Four of these hang a casualty litter under a drone, so 120 a year. Each joins one sling to the side wall of the keel.

Heights are from the arm plane, distances outward from the wall's outer face. The wall is 3 mm aluminium with a 3 mm doubler inside, and is flat from −120 upward, at the rear pair from about −90. At the rear pair, 10 mm rivet heads stand on it at height −65, 20 mm ahead of and 22 mm behind the anchor's middle.

The sling's pin runs fore and aft, 35 out and at −140. It turns in a rubber bush, 24 outside and 28 long, which your part holds. The link on that pin has a fork 29 wide, with its floor 24 from the pin. The part passes out through a slot in the skin, 30 wide, from −164 to −84.

The worst pull is 2.1 kN. The sling leans 9° outward and swings 15° either way. The rear pair's slings also run 10° aft. Rain and dust reach the part.

The pin hangs below and outside the wall, so the part is a tall foot with a neck that slopes down to an eye. It is milled from 7075 plate and anodised against the weather.

The eye has a radius of 19: 7 mm of metal round the bush, and 5 mm left to the fork's floor as the link swings. The part is 24 thick. The bush stands 2 mm proud on each side, so rubber and not metal meets the fork, and the foot passes between the rivet heads.

Two M10 bolts at heights 10 and −25 go through the 26 mm deep foot, the wall and the doubler. With the sling 24° outward, the anchor tries to pivot about the top of its flat back, at 23. The lower bolt then takes (862 × 163 − 1,937 × 35) / 51.5 = 1.4 kN, which is little for an M10. At the rear pair the sling also pulls aft with 2,100 × sin 10° = 365 N. That puts 365 × 150 / 35 = 1.6 kN across the same bolt, which is little too.

Stress is highest beside the lower bolt's hole: (862 × 115 − 1,937 × 22) / 1,555 = 36 MPa in bending and 5 MPa in tension. At the rear pair the pull aft adds 365 × 115 / 2,304 = 18 MPa of sideways bending. Together that is 59 MPa, far below yield. Bush, fork and bolts set the sizes, not strength.

The part in CadQuery (millimetres):

```python
"""Sling anchor. The wall's outer face is at x = 250, y runs fore and aft, and z is the height from the arm plane."""

import cadquery as cq

KEEL_X = 250
ANCHOR_X = 285
ANCHOR_Z = -140
ANCHOR_W = 24
ANCHOR_R = 19
ANCHOR_BOLT_Z = (-25, 10)
BUSH_R = 12
ANCHOR_T = 26


eye = (
    cq.Workplane("XZ")
    .moveTo(ANCHOR_X, ANCHOR_Z)
    .circle(ANCHOR_R)
    .extrude(ANCHOR_W / 2, both=True)
)

anchor = (
    cq.Workplane("XZ")
    .polyline([
        (KEEL_X, 26),
        (KEEL_X, -92),
        (ANCHOR_X - 12, ANCHOR_Z),
        (ANCHOR_X + 16, ANCHOR_Z),
        (KEEL_X + ANCHOR_T, -60),
        (KEEL_X + ANCHOR_T, 26),
    ])
    .close()
    .extrude(ANCHOR_W / 2, both=True)
    .union(eye)
)

# the inner corners of the outline, then its top corners
anchor = (
    anchor.edges("|Y")
    .edges(cq.selectors.BoxSelector((KEEL_X + 1, -1, -135), (ANCHOR_X + ANCHOR_R + 1, 1, -50)))
    .fillet(12)
)
anchor = anchor.faces(">Z").edges("|Y").fillet(3)

# bush bore along y, bolt holes along x
anchor = (
    anchor.copyWorkplane(cq.Workplane("XZ", origin=(0, -ANCHOR_W / 2, 0)))
    .pushPoints([(ANCHOR_X, ANCHOR_Z)])
    .hole(2 * BUSH_R)
)
anchor = (
    anchor.copyWorkplane(cq.Workplane("YZ", origin=(KEEL_X + ANCHOR_T, 0, 0)))
    .pushPoints([(0, z) for z in ANCHOR_BOLT_Z])
    .hole(10.2)
)

result = anchor
```
